Positions are in mm forward of the spindle body's front face, on the tool axis.

- Job: hold the front bearings of a 12,000 rpm router spindle true to the motor.
- Body: bore 55.2 H7; M4 threads at (±17.5, 27) and (±20, -24.5), x across and y up. Cooling air leaves the body's face beside and diagonally outside a 59 mm circle and must get away.
- Bearings: two, 47 mm outside, with a 4 mm spacer, from 28 to 0. They warm by 50 K and must not loosen.
- Retaining ring: M50 x 1, screwed in from behind, 7 long, pressing on the outer rings at 0.
- Turning nut in front: steps of 42 mm to 35.4, 37 mm to 32.9 and 32 mm to 28; its disc's back is at 37.9. Dust must stay out without contact.
- Load: 203 N across at the bearings, 150 N along.
- Needed: 2,000 a year.

The bearings decide the material. An aluminium seat would outgrow a 47 mm steel ring by 47 × 11.5e-6 × 50 = 0.03 mm, so the nose is C45. It is turned from bar, its flange milled, its seat ground and the whole blackened.

Seat and spigot share one axis. A relief at the seat's inner end lets the grinding wheel run out. The wall over the seat is 4 mm, giving a 55 mm outside. The spigot is 55.18 mm, a sliding fit in the body.

In front, bores of 42.4, 37.4 and 32.4 mm follow the nut's steps with 0.2 mm of radial gap and 0.4 mm axially, so dust meets a stepped path and nothing rubs.

The flange is 10 mm thick, with counterbores that sink the M4 heads. Its sides are bowed and drawn in to leave most of the body's air openings free.

The part in build123d (millimetres):

```python
"""Nose. Z = 0 is the body's front face and Z points back into the body, so positions forward of the face are negative here."""

from build123d import *

SPIGOT_D = 55.2
NOSE_SCREWS = [(-17.5, 27), (17.5, 27), (20, -24.5), (-20, -24.5)]
CLEAR = {3: 3.4, 4: 4.5}
FRONT_OD = 47
FRONT_B = 12
SPACER_L = 4
FRONT_AT = -2 * FRONT_B - SPACER_L
SLIP = 0.02
NOSE_D, NOSE_AT, NOSE_BEVEL, FLANGE_T = 55, -37.5, 1.5, 10
FLANGE = [(22.5, 33), (31, 0), (24, -29.5)]  # corners of one side
FLANGE_R, FLANGE_SIDE_R = 5, 30
HEAD_D, HEAD_DEEP = 7.5, 4.5  # counterbore for M4, depth
SPIGOT_L = 7
RETAINER_D = 50
GAP = 0.2
STEPS = (42, 37)
STEP_L = 2.5
HUB_D = 32


def section(points):
    """Half the section of a round piece, from (diameter, z)."""
    return Face(Wire.make_polygon([(d / 2, 0, z) for d, z in points]))


def band(d0, d1, z0, z1):
    return section([(d0, z0), (d1, z0), (d1, z1), (d0, z1)])


def flange_outline(side, corner):
    """A flange with bowed sides, which leave the air channels open."""
    with BuildSketch() as outline:
        Polygon(*side[::-1], *[(-x, y) for x, y in side], align=None)
        fillet([v for v in outline.vertices() if abs(v.Y) < 1], FLANGE_SIDE_R)
        fillet([v for v in outline.vertices() if abs(v.Y) > 20], corner)
    return outline.sketch


NOSE_FRONT = [(NOSE_D - 2 * NOSE_BEVEL, NOSE_AT), (NOSE_D, NOSE_AT + NOSE_BEVEL), (NOSE_D, -FLANGE_T)]
NOSE_SPIGOT = [(SPIGOT_D - 1, SPIGOT_L), (SPIGOT_D - SLIP, SPIGOT_L - 1), (SPIGOT_D - SLIP, 0)]
MAZE = [(d, (k + end) * STEP_L) for k, d in enumerate((*STEPS, HUB_D)) for end in (0, 1)][:-1]
NOSE_MAZE = [*[(d + 2 * GAP, NOSE_AT + z) for d, z in MAZE], (HUB_D + 2 * GAP, FRONT_AT - 0.5)]
NOSE_SEAT = [(FRONT_OD, -0.5), (FRONT_OD, FRONT_AT), (FRONT_OD - 5, FRONT_AT), (FRONT_OD - 6, FRONT_AT - 0.5)]
NOSE_RELIEF, SEAT_RELIEF = (RETAINER_D + 0.2, -0.5, 1.5), (FRONT_OD + 0.4, FRONT_AT, FRONT_AT + 2)

with BuildPart() as nose:
    extrude(flange_outline(FLANGE, FLANGE_R), -FLANGE_T)
    revolve(section([(0, NOSE_AT), *NOSE_FRONT, *NOSE_SPIGOT[::-1], (0, SPIGOT_L)]), Axis.Z)
    room = [(0, NOSE_AT), *NOSE_MAZE, *NOSE_SEAT[::-1], (RETAINER_D, -0.5), (RETAINER_D, SPIGOT_L), (0, SPIGOT_L)]
    revolve(section(room), Axis.Z, mode=Mode.SUBTRACT)
    for relief in NOSE_RELIEF, SEAT_RELIEF:
        revolve(band(FRONT_OD, *relief), Axis.Z, mode=Mode.SUBTRACT)
    with Locations(*[Pos(x, y, -FLANGE_T) * Rot(X=180) for x, y in NOSE_SCREWS]):
        CounterBoreHole(CLEAR[4] / 2, HEAD_D / 2, HEAD_DEEP, FLANGE_T)

result = nose.part
```
